This closes the bottom of an air cylinder that has a strong spring under its piston. Heights are from the face in the housing on which the cover seats.

- Housing recess: 82 mm across, 5 mm deep; nothing may stand out of it.
- Cylinder mouth: 64.4 mm up to 8 mm, then 63 mm.
- Threads in the housing: three M4, 26.5 mm deep, at radius 35.8 mm, 120° apart.
- Piston: its skirt, 53 to 62.7 mm across, must stop at 15.2 mm.
- Spring: 50 mm outside, 5.3 mm wire, 73.5 mm long when free; upper end at 49 mm when 50.8 mm long. Its end must be centred.
- Air enters through the mouth's wall about 5 mm up and must reach the space inside the spring.
- Load: 8 bar, plus 830 N from the spring.
- Airtight; 800 a year.

One turned cup can close the cylinder, seat the spring and stop the piston. It is 6061-T6, anodised, with its seal groove, seating face and rim cut in one chucking.

The flange is 4.8 mm thick, 0.2 mm below flush, and its screws are countersunk. They must be M4 × 30, threaded to the head. The free spring holds the cover 22.7 mm off its seat; the screws reach 25.2 mm past the flange, so they catch before the spring is compressed and, turned out by turns, let it right down again. Shorter screws would let the cover fly off. A short spigot carries an O-ring. Above it a sleeve, 59 mm outside, rises 15.2 mm and stops the piston. Three 5 mm holes through the sleeve pass the air at any rotation.

Inside, a 51 mm seat centres the spring's end, and a 53 mm pocket clears its working coils. The floor is 3 mm thick. With its edge held, 8 bar gives 0.75 × 0.8 × 25.5² / 3² = 43 MPa. Air and spring together push with about 3,440 N, or 131 MPa in each M4 screw.

The model, in build123d:

```python
"""Base cover. A cup for the spring, whose rim is the piston's lower stop; its origin is on the seating face"""

from math import cos, radians, sin, tan
from build123d import *

EDGE = 0.4
MOUTH_D = 64.4
LEAD_IN, CHAMFER = 0.8, 0.5
JAW_STROKE = 10
WEDGE_ANGLE = 35
STROKE = JAW_STROKE / tan(radians(WEDGE_ANGLE))
CROWN_Z = 57
PISTON_H = 22.5
RECESS = 5
FLANGE_D, FLANGE_T, SPIGOT_D, SPIGOT_H = 81.8, 4.8, MOUTH_D - 0.1, 4
COVER_SEAL_AT = 2
COVER_GROOVE_D = 62
COVER_GROOVE_W = 2
SLEEVE_OD, SLEEVE_HOLE_D, SLEEVE_HOLE_AT, COVER_FLOOR = 59, 5, 9, 3
COVER_SCREW_R, COVER_HOLE, COVER_SINK_D = 35.8, 4.5, 9
SLEEVE_H = CROWN_Z - PISTON_H - STROKE - RECESS  # the piston lands on it at the lower end of its stroke
SPRING_SEAT_D, SPRING_SEAT, SPRING_POCKET = 51, 5, 53


def outward(bearing):
    return Vector(cos(radians(bearing)), sin(radians(bearing)), 0)


def side(bearing, out, across=0, z=0):
    """An upright plane that looks outward along the bearing, with x to the right and y up."""
    along = outward(bearing + 90)
    return Plane(outward(bearing) * out + along * across + Vector(0, 0, z), x_dir=along, z_dir=outward(bearing))


def base(bearing, out, across=0):
    """A place on the seating face, looking down."""
    return Plane(side(bearing, out, across).origin, x_dir=outward(bearing), z_dir=(0, 0, -1))


def half_section(points):
    """A turned outline of (diameter, z), ready to revolve about z."""
    with BuildSketch(Plane.XZ) as section:
        with BuildLine():
            Polyline([(d / 2, z) for d, z in points], close=True)
        make_face()
    return section.sketch


def groove(d, root_d, middle, width):
    """The corners of a groove in a turned outline that runs upward."""
    return [(d, middle - width / 2), (root_d, middle - width / 2), (root_d, middle + width / 2), (d, middle + width / 2)]


with BuildPart() as cover:
    floor = COVER_FLOOR - FLANGE_T
    revolve(half_section([
        (0, -FLANGE_T), (FLANGE_D - 2 * EDGE, -FLANGE_T), (FLANGE_D, EDGE - FLANGE_T), (FLANGE_D, -LEAD_IN), (FLANGE_D - 2 * LEAD_IN, 0),
        (SPIGOT_D, 0), *groove(SPIGOT_D, COVER_GROOVE_D, COVER_SEAL_AT, COVER_GROOVE_W),
        (SPIGOT_D, SPIGOT_H - EDGE), (SPIGOT_D - 2 * EDGE, SPIGOT_H), (SLEEVE_OD, SPIGOT_H),
        (SLEEVE_OD, SLEEVE_H - CHAMFER), (SLEEVE_OD - 2 * CHAMFER, SLEEVE_H),
        (SPRING_POCKET + 2 * CHAMFER, SLEEVE_H), (SPRING_POCKET, SLEEVE_H - CHAMFER), (SPRING_POCKET, floor + SPRING_SEAT),
        (SPRING_SEAT_D + 2 * EDGE, floor + SPRING_SEAT), (SPRING_SEAT_D, floor + SPRING_SEAT - EDGE), (SPRING_SEAT_D, floor), (0, floor)]), Axis.Z)
    with Locations(*[base(120 * k, COVER_SCREW_R).offset(FLANGE_T) for k in range(3)]):
        CounterSinkHole(COVER_HOLE / 2, COVER_SINK_D / 2, FLANGE_T, 90)
    with Locations(*[side(120 * k, SLEEVE_OD / 2, 0, SLEEVE_HOLE_AT) for k in range(3)]):
        Hole(SLEEVE_HOLE_D / 2, SLEEVE_OD - SPRING_POCKET)

result = cover.part
```
